- The bearing on which a model grab's tine swings through 72°. There is one to a tine and five tines to a grab, so 1,500 a year.
- It turns on a 4 mm stainless pin, which is made 3.97 mm in diameter to run in a 4 mm bore.
- Its housing is a pair of 1 mm stainless plates, 7.4 mm apart inside and 9.4 mm over their outer faces. Each plate has a 10 mm round end, which can be bored to suit.
- The ears that hold the pin are 9.8 mm apart.
- Radial load is up to 270 N, with slow movement.
- Sand and water get in; an owner may oil it now and then, or not.

Without a bush, 270 N would bear on two plate edges 1 mm wide: 270 / (4 × 2) = 34 MPa, stainless on stainless, which galls. One bush through both plates spreads it over 4 × 9.4 mm, or 7 MPa.

Brass runs on a stainless pin with little oil, doesn't rust, and turns and reams quickly in one holding.

The length of 9.4 mm ends flush with the plates and leaves 0.2 mm to each ear. A 1 mm wall gives a 6 mm seat and leaves a 2 mm ring of plate round it. The outside is 0.03 mm over its seat for the press fit. The bore is made 0.03 mm over 4 mm, because pressing closes it. Chamfers of 0.3 mm lead the bush through the first plate and into the second.

The part in CadQuery (millimetres):

```python
"""Pivot bush."""

import cadquery as cq

PRESS = 0.03  # a bush is so much over its seat, and its bore so much over size: pressing closes it
LEAD = 0.3  # lead-in chamfer
SIDE_T = 1
RIB_GAP = 7.4
RIB_HALF = RIB_GAP / 2 + SIDE_T
PIVOT_D, BUSH_D = 4, 6  # brass bush


def plain_bush(bore, seat, length):
    return (
        cq.Workplane("XY")
        .circle((seat + PRESS) / 2)
        .extrude(length)
        .faces("<Z or >Z")
        .edges()
        .chamfer(LEAD)
        .faces(">Z")
        .workplane()
        .hole(bore + PRESS)
    )


PIVOT_BUSH = (PIVOT_D, BUSH_D, 2 * RIB_HALF)

result = plain_bush(*PIVOT_BUSH)
```
